All lines of a palletizing robot enter through one panel behind its base. Design that panel; we need 300 a year. The datum is the middle of the base's window.

- The window is 168 × 80 mm, with a rubber gasket round it. Six M5 threads lie at X 0 and ±92, Y ±47. The face is 205 × 109 mm.
- Power socket: barrel 62, flange 70 square, M4 screws on a 55.6 square.
- Signal socket: barrel 38, flange 44 square, M3 screws on a 35 square.
- Air union G1/4, with a 17 mm nut.
- Battery holder: barrel 22, two M3 screws 34 apart, opened from outside.
- Inside: a 46 × 38 mm circuit board on four M3 pillars, 38 × 30 apart, and an M5 earth screw.
- Fitters push heavy plugs on and off by hand, and there is no room for nuts behind the sockets.

Everything must pass a 168 × 80 mm window, so the layout comes first. The power socket sits at X 48. The signal socket, at X −12 and Y −16, leaves 11.6 mm of metal between the two large holes and about 3 mm between the flanges. The air union goes above the signal socket. The board takes the upper left corner, with the battery holder below it.

The panel is a flat 200 × 108 mm sheet of S235, 3 mm thick, with corners of 5 mm. A laser cuts the outline and the large openings in one go, so they need no tool.

The thickness also serves as the nut: 3 mm gives an M3 thread six turns and an M4 thread four. Sockets, holder and pillars screw straight into the sheet. The barrels have 0.5 mm of play. Six edge screws, at most 94 mm apart, press the gasket. The sheet is tumbled, tapped and painted, but stays bare under the earth terminal.

The part in CadQuery (millimetres):

```python
"""Connector panel."""

import cadquery as cq

PANEL_W = 200
PANEL_H = 108
PANEL_T = 3
PANEL_SCREWS = [(x, y) for x in (-92, 0, 92) for y in (-47, 47)]
SOCKETS = [(48, 0), (-12, -16)]
SHELLS = [(62, 55.6, 4), (38, 35, 3)]
AIR_INLET = (-1, 24)
PANEL_EARTH = (-23, 30)
BOARD_AT = (-57, 16)
BOARD_HOLES = (38, 30)
BATTERY_AT = (-59, -22)
BATTERY_PITCH = 34
HOLDER_D = 22
THREAD = {3: (0.5, 2.5, 3.4, 6.5, 5.5, 2.5), 4: (0.7, 3.3, 4.5, 8, 7, 3), 5: (0.8, 4.2, 5.5, 10, 8.5, 4), 6: (1, 5, 6.6, 11, 10, 5), 8: (1.25, 6.8, 9, 15, 13, 6), 10: (1.5, 8.5, 11, 18, 16, 8), 12: (1.75, 10.2, 13.5, 20, 18, 10)}


def grid(x, y, about=(0, 0)):
    return [(about[0] + sx * x / 2, about[1] + sy * y / 2) for sx in (-1, 1) for sy in (-1, 1)]


def along(about, pitch):
    return [(about[0] + s * pitch / 2, about[1]) for s in (-1, 1)]


POWER_SCREWS, SOCKET_SCREWS = (grid(pitch, pitch, at) for at, (_, pitch, _) in zip(SOCKETS, SHELLS))
BOARD_POSTS, BATTERY_SCREWS = grid(*BOARD_HOLES, BOARD_AT), along(BATTERY_AT, BATTERY_PITCH)

panel = (
    cq.Workplane("XY")
    .box(PANEL_W, PANEL_H, PANEL_T, centered=(True, True, False))
    .edges("|Z")
    .fillet(5)
    .faces(">Z")
    .workplane(origin=(0, 0, PANEL_T))
    .pushPoints(PANEL_SCREWS + [PANEL_EARTH])
    .hole(THREAD[5][2])
)
for at, d in zip([*SOCKETS, BATTERY_AT], (SHELLS[0][0], SHELLS[1][0], HOLDER_D)):
    panel = panel.pushPoints([at]).hole(d + 0.5)
panel = (
    panel.pushPoints(POWER_SCREWS)
    .hole(4)
    .pushPoints([AIR_INLET])
    .hole(13.5)
    .pushPoints(SOCKET_SCREWS + BOARD_POSTS + BATTERY_SCREWS)
    .hole(3)
)

result = panel
```
